The fan on a robot head's processor should breathe outside air, not the warm air around it. This part leads the air from the rear shell to the fan.

All distances are from the fan's intake face, along its axis. The fan is 40 mm square with a 37.4 mm opening. Four M3 cap screws on a 32 mm square, heads 5.5 mm across, clamp this part and the fan to the heat sink. At the other end a soft collar of 38 mm bore, fixed to the shell, begins at 53 mm; the part should enter it by about 3 mm. The shell's rigid inside is at 63 mm and can be knocked some 3 mm inward, which must not reach the processor. On the way the part passes through a 40 mm hole in a fixed plate.

It carries no load but its own weight. The air is at room temperature. Yearly need: ten.

Only the 3 mm lap in the collar may touch the shell, so the length is 53 + 3 = 56 mm. That leaves 7 mm to the rigid shell, more than twice the expected knock.

A plain round tube, 38 mm outside, fits the collar and passes the plate's hole with 1 mm to spare all round. It also clears the screw heads: the screws sit 22.6 mm from the axis and their heads reach in to 19.9 mm, against the tube's 19 mm radius. The wall is 1.5 mm, which leaves a 35 mm bore, close to the fan's own opening.

At the fan a 40 mm square flange, 3 mm thick, takes the four screws, so the duct needs no fastening of its own. The free end is chamfered by half its wall to slip into the foam.

It is printed in ASA, standing on the flange. The tube then grows straight up, without support, and its bore stays round.

CAD program (build123d, mm):

```python
"""Air duct."""

from build123d import *

CLEAR_M3 = 3.4
FAN_S = 40
FAN_P = 32
DUCT_D = 38
DUCT_L = 56
DUCT_WALL = 1.5
DUCT_FLANGE = 3
UP = (Align.CENTER, Align.CENTER, Align.MIN)

with BuildPart() as duct:
    with BuildSketch():
        RectangleRounded(FAN_S, FAN_S, (FAN_S - FAN_P) / 2)
        with GridLocations(FAN_P, FAN_P, 2, 2):
            Circle(CLEAR_M3 / 2, mode=Mode.SUBTRACT)
    extrude(amount=DUCT_FLANGE)
    Cylinder(DUCT_D / 2, DUCT_L, align=UP)
    chamfer(duct.edges().group_by(Axis.Z)[-1], DUCT_WALL / 2)  # leads into the collar
    Cylinder(DUCT_D / 2 - DUCT_WALL, DUCT_L, align=UP, mode=Mode.SUBTRACT)

result = duct.part
```
